In a hand-worked vacuum gate valve, this member pushes the gate's carriage home. Take the elbow joint as datum. There it swings on a 6 mm pin in a pressed-in bronze bush, 8.03 outside. At 57.65 mm it swings on the carriage's 7 mm pin, in a bush of 9.03 outside. Both bushes are 6 long.

At the elbow it works between two other links that stand 6.4 apart. These carry stops that meet a 4 mm dowel, 14 long, at 16 from the elbow on the line between the joints; the dowel has to project equally on both sides. The thrust is 1.2 kN along the line of the joints. All of it runs dry at 1e-9 mbar and is baked at 150 °C. We need 40 a year.

Thrust along a short line between two joints asks for a plain flat strut. I make it 6 mm thick, which leaves 0.2 on each side in the 6.4 gap and matches the bushes. It is 14 wide with full round ends.

The thinnest place is beside the 9 mm eye, where two walls of 2.5 x 6 remain. Even if they carried the whole 1.2 kN, the stress would be 40 MPa. Annealed 304L takes that easily, and it is clean in vacuum.

The outline is cut by laser from sheet. A laser edge is too rough and tapered for a press fit, so the holes are reamed afterwards: 8 and 9 for the bushes, and 3.98 for the dowel, which must not creep out where no one can see it.

CAD program (CadQuery, mm):

```python
"""Lower link."""

from math import atan2, cos, degrees, hypot, radians, sin
import cadquery as cq

CARRIAGE_PIN_Y = -66
TIGHT = 0.02  # off the holes that take dowels
ANCHOR_X = 54
ANCHOR_Y = -213
LINK_W = 14
LINK_T = 6
UPPER_L = 99
PAST_CENTRE = 1
STOP_L = 16
STOP_PIN = 4
LINK_BUSH_D, TOW_BUSH_D = 8, 9
UPPER_ANGLE = degrees(atan2(CARRIAGE_PIN_Y - ANCHOR_Y, -ANCHOR_X)) - PAST_CENTRE
ELBOW = (ANCHOR_X + UPPER_L * cos(radians(UPPER_ANGLE)), ANCHOR_Y + UPPER_L * sin(radians(UPPER_ANGLE)))
LOWER_L = hypot(CARRIAGE_PIN_Y - ELBOW[1], ELBOW[0])

length = LOWER_L
width = LINK_W
bores = [(LINK_BUSH_D, 0), (STOP_PIN - TIGHT, STOP_L), (TOW_BUSH_D, LOWER_L)]

result = cq.Workplane("XY").center(length / 2, 0).slot2D(length + width, width).extrude(LINK_T)
for d, x in bores:
    result = result.faces(">Z").workplane(origin=(x, 0, LINK_T)).hole(d)
```
